Each drive wheel of a small robot rides up and down on two upright posts; please design the post. With four in a robot we need 1,200 a year.

Heights are from the floor. The post stands between the chassis plate, 4 mm thick with its upper face at 74, and the deck, 5 mm thick with its underside at 185. Both have reamed 8 mm holes on the post's axis, and the post must also hold the two plates together. A ball bushing for a 12 mm shaft, 57 long, runs on it. The bushing's top moves between 139 and 172. A coil spring of 23 mm bore surrounds the upper part.

Wheel load and tyre scrub put a couple of up to 10 N m on each post. The two posts of a wheel must be able to line themselves up with their bushings before they are tightened. Dry inside, with some dust.

Balls run directly on this part, so it starts as case-hardened, ground 12 mm shafting. The soft core still takes a thread.

The body is 111 mm long, the distance between the plates, and its shoulders set that distance. Each end is turned down to a pilot 7.9 mm in diameter and 3 long. In an 8 mm hole this leaves 0.1 mm of play, enough for the posts to find their line. The pilot is shorter than either plate is thick, so the screw clamps the plate and not the pilot. Each screw needs a thick washer, 17 x 3 mm, because its 10 mm head barely overlaps the 8 mm hole.

Each end is tapped M6, 18 mm deep from its tip. Two flats, 11 mm across and 8 long, let a spanner hold the post while its lower screw is tightened. They start at 177 mm above the floor, 5 mm above the bushing's highest point, so no ball crosses them.

At 10 N m the section around the thread sees about 63 MPa.

CAD program (CadQuery, mm):

```python
"""Guide post. Hardened and ground shafting 12 h6, with spanner flats above the bush's travel.

Z points up; Z = 0 is the lower shoulder, 74 above the floor.
"""

import cadquery as cq

SIDES = (1, -1)  # the two flats, toward +X and -X
PLATE = 4
CHASSIS_Z = 70
DECK_Z = 185
CHASSIS_TOP = CHASSIS_Z + PLATE
GUIDE_D = 12
PILOT_D, PILOT_L, GUIDE_FLATS, GUIDE_FLATS_L = 8, 3, 11, 8  # the posts' ends stand in reamed holes of chassis and deck
LEG_THREAD = 18

LEG_L, PILOT_R = DECK_Z - CHASSIS_TOP, (PILOT_D - 0.1) / 2  # the play lets the bushings line the posts up before their screws are tightened
GUIDE_END = [(PILOT_R - 0.3, -PILOT_L), (PILOT_R, 0.3 - PILOT_L), (PILOT_R, 0), (GUIDE_D / 2 - 0.2, 0), (GUIDE_D / 2, 0.7)]


def leg(end):
    """A bar with two like ends, each tapped M6."""
    profile = [(0, end[0][1]), *end]
    return (
        cq.Workplane("XZ")
        .polyline([*profile, *[(r, LEG_L - z) for r, z in profile[::-1]]])
        .close()
        .revolve(360, (0, 0, 0), (0, 1, 0))
        .faces("<Z").workplane(origin=(0, 0, 0)).hole(6, LEG_THREAD)
        .faces(">Z").workplane(origin=(0, 0, 0)).hole(6, LEG_THREAD)
    )


result = leg(GUIDE_END)
for side in SIDES:
    result = result.cut(
        cq.Workplane("XY", origin=(side * (GUIDE_FLATS + GUIDE_D) / 2, 0, LEG_L - GUIDE_FLATS_L))
        .box(GUIDE_D, 2 * GUIDE_D, GUIDE_FLATS_L, centered=(True, True, False))
    )
```
